Carries a small grinding wheel on the nose of a 60,000 rpm spindle and reaches into the bore being ground.

- Datum: the spindle's nose face, 23 mm across; distances forward unless stated.
- Spindle: a 13 mm pilot bore 12 mm deep, then an M12 thread usable to 29 mm deep.
- Wheel: 16 mm across, 30 long, 6 mm hole, from 51 to 81 mm forward, bonded on.
- It must grind 60 mm deep in bores a little wider than the wheel.
- Force: 100 N sideways at the middle of the wheel.
- Run-out at the wheel shows in the work, so keep it to micrometres.
- Changed by hand with a 19 mm spanner.
- Flooded with coolant. 20 a year with new machines.

Stiffness is what counts: the quill bends away from the cut. The shank is as thick as a 16 mm wheel allows with room for coolant, tapering from 13 mm at the root to 10 at the wheel. Taken as an 11.5 mm bar 57 mm long, it gives 0.034 mm at 100 N, which spark-out has to remove. The shank thickens 13 mm in front of the nose, so the wheel reaches 68 mm deep.

The wheel is bonded on a 5.92 mm pin, 18 mm long. At its root the force makes 1,500 N·mm, or 74 MPa, without counting on the wheel's own strength.

A 23 mm collar seats on the nose face, a 12.99 mm pilot centres it, and the M12 thread only pulls. Two flats 19 mm apart on the collar take the spanner. Grinding can't leave a sharp corner between pilot and collar: a radius of 0.3 mm there would hold the collar up to 0.3 mm off the nose face. So an undercut 0.3 mm deep runs round that corner, 2 mm along the pilot and 1 mm up the collar's face. It cuts into both because both are ground: a groove in the pilot alone would leave the radius on the face. 9 mm of the pilot is left to centre the quill.

I turn it from 42CrMo4, toughen it, and grind pilot, collar face and wheel seat together so that they run true to each other. The pin still lets the wheel sit up to 0.04 mm off centre in its 6 mm hole, a run-out of 0.08 mm. So the wheel is bonded on, then trued with a diamond as it turns on the spindle, and only then are quill and wheel balanced together. Each time the quill is fitted, a light dressing takes out what the pilot's 0.01 mm of play leaves.

The part in FreeCAD (millimetres):

```python
"""Quill. The origin lies on the axis, 60 mm behind the spindle's nose face; forward is -X."""

import FreeCAD as App
import Part
from FreeCAD import Vector

SHAFT_NOSE = -60
WHEEL_X = (-141, -111)
NOSE_D = 23
QUILL_PILOT, QUILL_SCREW, QUILL_THREAD = 13, 12, (SHAFT_NOSE + 26, SHAFT_NOSE + 14)
QUILL_SHANK, QUILL_PIN_L = (10, 13), 18  # it tapers toward the wheel, which is bonded on its pin
UNDERCUT = (2, 1, 0.3)  # along the pilot, up the collar's face, and deep: both are ground, and no radius may be left between them


def turn(profile):
    """Revolves the corners (place along the axis, radius) about the X axis."""
    points = [Vector(x, r, 0) for x, r in profile]
    face = Part.Face(Part.makePolygon(points + points[:1]))
    return face.revolve(Vector(0, 0, 0), Vector(1, 0, 0), 360)


(thin, thick), (end, neck), tip = QUILL_SHANK, QUILL_THREAD, WHEEL_X[1] - QUILL_PIN_L
pilot, screw = QUILL_PILOT / 2 - 0.005, QUILL_SCREW / 2
along, up, deep = UNDERCUT
quill = turn([(tip, 0), (tip, 2.96), (WHEEL_X[1], 2.96), (WHEEL_X[1], thin / 2), (SHAFT_NOSE - 13, thick / 2), (SHAFT_NOSE - 9, NOSE_D / 2), (SHAFT_NOSE, NOSE_D / 2),
              (SHAFT_NOSE, pilot + up), (SHAFT_NOSE - deep, pilot + up - deep), (SHAFT_NOSE - deep, pilot - deep), (SHAFT_NOSE + along - deep, pilot - deep), (SHAFT_NOSE + along, pilot),
              (neck - 3, pilot), (neck - 3, screw - 1.25), (neck, screw - 1.25), (neck, screw), (end - 1.2, screw), (end, screw - 1.2), (end, 0)])
for z in (-NOSE_D, 9.5):
    quill = quill.cut(Part.makeBox(11, 2 * NOSE_D, NOSE_D - 9.5, Vector(SHAFT_NOSE - 14, -NOSE_D, z)))

result = quill
Part.show(result)
```
